Datum: centre of a 90 x 130 mm control board (x, y), heights from its top. The guard covers it on a prosthesis's calf and keeps snagged power plugs in.
- The board's +x, −y corner is cut by 32 mm.
- Tray: 2 mm wall, 2 mm outside the board, rim at 2.4. Inside the rim a 1 mm lip, its outer face 1.7 mm outside the board, rises to 4.4.
- M3 hexagon standoffs, 5.5 across flats, 14 high: (±40.5, 52), (−40.5, −52), (17, −52).
- Tray's switch panel: +x side, y −3 to 27, top at 12.4.
- 3 mm light pipes: x 25, y 32, 8, −16.
- Power plugs, 8 mm long: +y edge x −23 (14 x 5.2) and 9 (15.6 x 8.3); −y edge x −24 (14 x 5.2). Leads: one of 5 mm from each 14 mm plug, two of 3.5 mm at 7.2 mm centres from the other.
- Signal plugs, 4.4 high: +y edge x −37.5, −7, 25, 38 (widths 10.8, 13.2, 12, 9.5); −y edge x −38, −9.5 (9.5, 10.8); +x edge y −22 (13.2). Widths and heights of power and signal plugs are their sockets'; the plugs themselves are 0.6 less each way, and centred.
- Knocks, sweat; five yearly.

Ten plug openings, hoods and collars in one shell would need a costly mould, and five a year can't repay it. Powder printing in PA12 makes them without supports, and the nylon takes knocks.

The shell has 2 mm walls that continue the tray's, and a 2 mm roof that rests on the standoffs. Collars of 7 mm bore reach 2 mm down round the standoffs, so the guard finds its place before the four M3 screws go in. The outer top edge is rounded so that it doesn't catch cloth.

Each power plug gets a hood with 1.5 mm walls. Behind the plug the hood narrows by 1.8 mm a side, which lets the lead out but not the plug. The hoods come off with the guard, so the plugs stay easy to reach in service. Signal plugs only get openings.

The guard doesn't keep sweat out: the plugs leave 0.3 mm all round in their openings, and the +y edge faces up on the leg. So the board's designer is asked for an acrylic conformal coat on both sides, 0.03 to 0.13 mm thick, with the sockets and the lands round the four standoff holes masked. The guard then keeps its height and its openings. The coat leaves the contacts in the sockets bare, so they are checked for corrosion whenever the guard is off.

The light pipe holes are 3.3 mm, and the opening for the switch panel has 0.3 mm of play all round, because prints scatter.

The model, in FreeCAD:

```python
"""Board guard. z = 0 is the tray's underside, 9.1 mm below the board's top."""

import math

import FreeCAD as App
import Part
from FreeCAD import Vector

PRINT_PLAY = 0.3
CLEARANCE = {2.5: 2.9, 3: 3.4, 4: 4.5, 5: 5.5, 6: 6.6, 10: 10.5}
BOARD_W, BOARD_L, BOARD_T, BOARD_CUT, BOARD_R = 90, 130, 1.6, 32, 2
BOX_GAP, BOX_WALL, BOARD_Z, STANDOFF_L = 2, 2, 7.5, 14
BOARD_TOP = BOARD_Z + BOARD_T
SEAM, BOX_H = 11.5, BOARD_TOP + STANDOFF_L + BOX_WALL
BOARD_HOLES = [(-40.5, 52), (40.5, 52), (-40.5, -52), (17, -52)]
LAMPS = [(25, 32), (25, 8), (25, -16)]
PANEL_X = BOARD_W / 2 + BOX_GAP + BOX_WALL
SWITCH_Y = 19
JACK_Y = 5
CONTROL_PANEL = (30, 21.5)
PLUGS = {"motor": (14, 5.2, 11), "battery": (15.6, 8.3, 15), "signal": (9.5, 4.4, 4.1), "sensor": (10.8, 4.4, 4.1), "tether": (12, 4.4, 4.1),
         "joint": (13.2, 4.4, 4.1), "brake": (10.2, 5.2, 9)}  # socket width, height, depth
POWER_PLUG_L = 8
GH_SETBACK = 0.8
HOOD_WALL = 1.5
POWER_PINS = {"motor": (3, 3.5, 1.9, 13.2), "battery": (2, 7.2, 2.7, 16.4), "brake": (2, 5, 1.9, 13.1)}  # MR30, XT60 and XT30: count, pitch, hole, distance from the mouth
PORTS = {  # kind, place on the board's edge, and the way it faces, in degrees anticlockwise from +Y
    "ankle hall": ("sensor", -37.5, BOARD_L / 2, 0), "ankle motor": ("motor", -23, BOARD_L / 2, 0),
    "knee joint": ("joint", -7, BOARD_L / 2, 0), "battery": ("battery", 9, BOARD_L / 2, 0),
    "tether": ("tether", 25, BOARD_L / 2, 0), "knee force": ("signal", 38, BOARD_L / 2, 0),
    "ankle force": ("signal", -38, -BOARD_L / 2, 180), "knee motor": ("motor", -24, -BOARD_L / 2, 180),
    "knee hall": ("sensor", -9.5, -BOARD_L / 2, 180), "ankle joint": ("joint", BOARD_W / 2, -22, -90),
}
BOARD_CORNERS = [(-BOARD_W / 2, -BOARD_L / 2), (BOARD_W / 2 - BOARD_CUT, -BOARD_L / 2), (BOARD_W / 2, BOARD_CUT - BOARD_L / 2), (BOARD_W / 2, BOARD_L / 2), (-BOARD_W / 2, BOARD_L / 2)]


def board_outline(margin=0, z=0):
    corners = [Vector(x, y, z) for x, y in BOARD_CORNERS]
    up, radius = Vector(0, 0, 1), BOARD_R + margin
    arcs = []
    for i, corner in enumerate(corners):
        arriving = (corner - corners[i - 1]).normalize()
        leaving = (corners[(i + 1) % len(corners)] - corner).normalize()
        first, last = arriving.cross(up), leaving.cross(up)
        middle = (first + last).normalize()
        centre = corner - middle * (BOARD_R / math.cos(arriving.getAngle(leaving) / 2))
        arcs.append((centre + first * radius, centre + middle * radius, centre + last * radius))
    edges = []
    for i, arc in enumerate(arcs):
        edges.append(Part.Arc(*arc).toShape())
        edges.append(Part.LineSegment(arc[2], arcs[(i + 1) % len(arcs)][0]).toShape())
    return Part.Face(Part.Wire(edges))


def port(name):
    """A socket's mouth in the box: on the board's top at its edge, facing +Y."""
    kind, x, y, turn = PORTS[name]
    edge = App.Placement(Vector(x, y, BOARD_TOP), App.Rotation(Vector(0, 0, 1), turn))
    return edge * App.Placement(Vector(0, 0 if kind in POWER_PINS else -GH_SETBACK, 0), App.Rotation())


def port_box(name, width, length, height, y=0, z=0):
    box = Part.makeBox(width, length, height, Vector(-width / 2, y, z))
    return box.transformed(port(name).toMatrix())


def cut_ports(shape):
    sockets = []
    for name, (kind, *_) in PORTS.items():
        width, height, _ = PLUGS[kind]
        reach = POWER_PLUG_L + PRINT_PLAY if kind in POWER_PINS else GH_SETBACK + BOX_GAP + BOX_WALL
        sockets.append(port_box(name, width, reach, height))
    return shape.cut(sockets)


inside = BOX_H - BOX_WALL
guard = board_outline(BOX_GAP + BOX_WALL, SEAM).extrude(Vector(0, 0, BOX_H - SEAM))
top_edges = [e for e in guard.Edges if e.CenterOfMass.z > BOX_H - 0.01]
guard = guard.makeFillet(BOX_H - CONTROL_PANEL[1] - 0.5, top_edges)
guard = guard.cut(board_outline(BOX_GAP, SEAM).extrude(Vector(0, 0, inside - SEAM)))

panel_w, panel_h = CONTROL_PANEL[0] + 0.6, CONTROL_PANEL[1] + 0.3
guard = guard.cut(Part.makeBox(3 * BOX_WALL, panel_w, panel_h,
                               Vector(PANEL_X - 1.5 * BOX_WALL, (SWITCH_Y + JACK_Y - panel_w) / 2, 0)))

for x, y in BOARD_HOLES:  # collars that find the standoffs
    base = Vector(x, y, inside - 2)
    guard = guard.fuse(Part.makeCylinder(4.8, 2, base).cut(Part.makeCylinder(3.5, 2, base)))

holes = [Part.makeCylinder(CLEARANCE[3] / 2, BOX_H + 1, Vector(x, y, 0)) for x, y in BOARD_HOLES]
holes += [Part.makeCylinder((3 + PRINT_PLAY) / 2, BOX_H + 1, Vector(x, y, 0)) for x, y in LAMPS]
guard = guard.cut(holes)

for name, (kind, *_) in PORTS.items():  # a hood hooks behind each power plug, so that a snagged lead can't draw it
    if kind in POWER_PINS:
        (width, height, _), length, low = PLUGS[kind], POWER_PLUG_L + PRINT_PLAY + HOOD_WALL - BOX_GAP, SEAM - BOARD_TOP
        guard = guard.fuse(port_box(name, width + 2 * HOOD_WALL, length, height + HOOD_WALL - low, BOX_GAP, low))
        guard = guard.cut(port_box(name, width - 2 * (HOOD_WALL + PRINT_PLAY), length, height - low, BOX_GAP, low))

result = cut_ports(guard).removeSplitter()
Part.show(result)
```
